This is the floor and sides of a robot's camera housing. Datum: front end, middle, underside.

- Posts and struts, 160 mm apart, are welded to its sides.
- A 40 mm square bar crosses 155 mm back, its top 160 mm up, flush with the housing's.
- A lid lies on top, from 22 mm ahead to 334 mm back, and should overhang both ends. Separate panels close the ends.
- Screwed from below: the camera's holder, two 2.9 mm tapping screws at 15 mm back, 60 mm apart; a lamp bracket, two M4 at 90 mm, 32 mm apart; a video unit, four M4 on 60 x 90 mm, centred 250 mm back and 25 mm left.
- Grommets for 12 mm holes: floor, 220 mm back, 48 mm right; left side, 186 mm back, 80 mm up.
- Cable clip, M4: right side, 285 mm back, 87 mm up.
- It carries 3 kg at 3 g, in rain.
- 150 a year.

One sheet bent to a U makes floor and both sides, with no seam along the bottom edges for rain to enter. I use 1.5 mm DC01, which bends well and welds to the posts. Laser cutting puts all the holes in before bending.

The U is 160 mm wide outside, to touch both posts, and 160 mm high. It is 322 mm long, so the lid overhangs it by 22 mm in front and 12 mm behind.

Each side has a notch 40 mm deep and 40.4 mm wide, so the box rises over the bar from below. The 120 mm of side left under it is ample: 90 N at the front end gives about 2 MPa. The sheet is set by welding and handling.

The lamp bracket's holes are 5.4 mm, for pressed-in M4 nuts, because its screws come from below and nobody can hold a nut under the closed lid. The video unit has its own threads, so it gets 4.5 mm clearance holes.

CAD program (OpenSCAD, mm):

```openscad
// Camera box. Floor and sides; z runs forward from the middle.

$fn = 96;
eps = 0.1;

SIDES = [1, -1];
CLEAR_3 = 3.4;  // ISO 273 medium
CLEAR_4 = 4.5;
CLINCH_HOLE_4 = 5.4;
BASKET_L = 1540;
BASKET_Y = 55;
FRONT_Y = BASKET_Y - BASKET_L / 2;
ARCH_TUBE = 40;
ARCH_TOP = 1260;
ARCH_Y = FRONT_Y - ARCH_TUBE / 2;
GROMMET = [12, 7];
BOX_W = 160;
BOX_Y = [-890, -568];
BOX_Z = 1100;
BOX_T = 1.5;
BOX_L = BOX_Y[1] - BOX_Y[0];
BOX_H = ARCH_TOP - BOX_Z;
BOX_MID = (BOX_Y[0] + BOX_Y[1]) / 2;
BEZEL_SCREW = [30, 15];
LAMP_Y = -800;
BRACKET_SCREW_X = 16;
LAMP_LEAD = [-48, -670];
LINK_AT = [25, -640];
LINK_SCREWS = [60, 90];
RADIO = [48, 22, 80];
RADIO_LEAD_Z = 1180;
RADIO_Y = FRONT_Y + RADIO[1] / 2;
SIDE_SCREW_AT = [-605, 1187];

// The four corners of a rectangle of holes.
function grid(a, b) = [for (i = SIDES, j = SIDES) [i * a / 2, j * b / 2]];

BEZEL_SCREWS = [for (s = SIDES) [s * BEZEL_SCREW[0], BOX_Y[0] + BEZEL_SCREW[1]]];
BRACKET_SCREWS = [for (s = SIDES) [s * BRACKET_SCREW_X, LAMP_Y]];
LINK_HOLES = [for (p = grid(LINK_SCREWS[0], LINK_SCREWS[1])) LINK_AT + p];

// Rectangle standing on y = 0, with its two lower corners rounded.
module round_bottom(width, height, radius) {
    hull() {
        for (s = SIDES)
            translate([s * (width / 2 - radius), radius])
                circle(radius);
        translate([-width / 2, radius])
            square([width, height - radius]);
    }
}

// Section of a strip bent into a channel; radius is on the inside of the bends.
module channel(width, height, thickness, radius) {
    difference() {
        round_bottom(width, height, radius + thickness);
        translate([0, thickness])
            round_bottom(width - 2 * thickness, height, radius);
    }
}

module floor_holes(d, places) {
    for (p = places)
        translate([p[0], -eps, BOX_MID - p[1]])
            rotate([-90, 0, 0])
                cylinder(d = d, h = BOX_T + 2 * eps);
}

module side_hole(d, x, y, z) {
    translate([x, z - BOX_Z, BOX_MID - y])
        rotate([0, 90, 0])
            cylinder(d = d, h = 4 * BOX_T, center = true);
}

difference() {
    linear_extrude(BOX_L, center = true)
        channel(BOX_W, BOX_H, BOX_T, BOX_T);

    // the top bar passes here
    translate([0, BOX_H, BOX_MID - ARCH_Y])
        cube([2 * BOX_W, 2 * ARCH_TUBE, ARCH_TUBE + 0.4], center = true);

    floor_holes(CLEAR_3, BEZEL_SCREWS);
    floor_holes(CLINCH_HOLE_4, BRACKET_SCREWS);
    floor_holes(CLEAR_4, LINK_HOLES);
    floor_holes(GROMMET[0], [LAMP_LEAD]);

    side_hole(GROMMET[0], BOX_W / 2, RADIO_Y, RADIO_LEAD_Z);
    side_hole(CLEAR_4, -BOX_W / 2, SIDE_SCREW_AT[0], SIDE_SCREW_AT[1]);
}
```
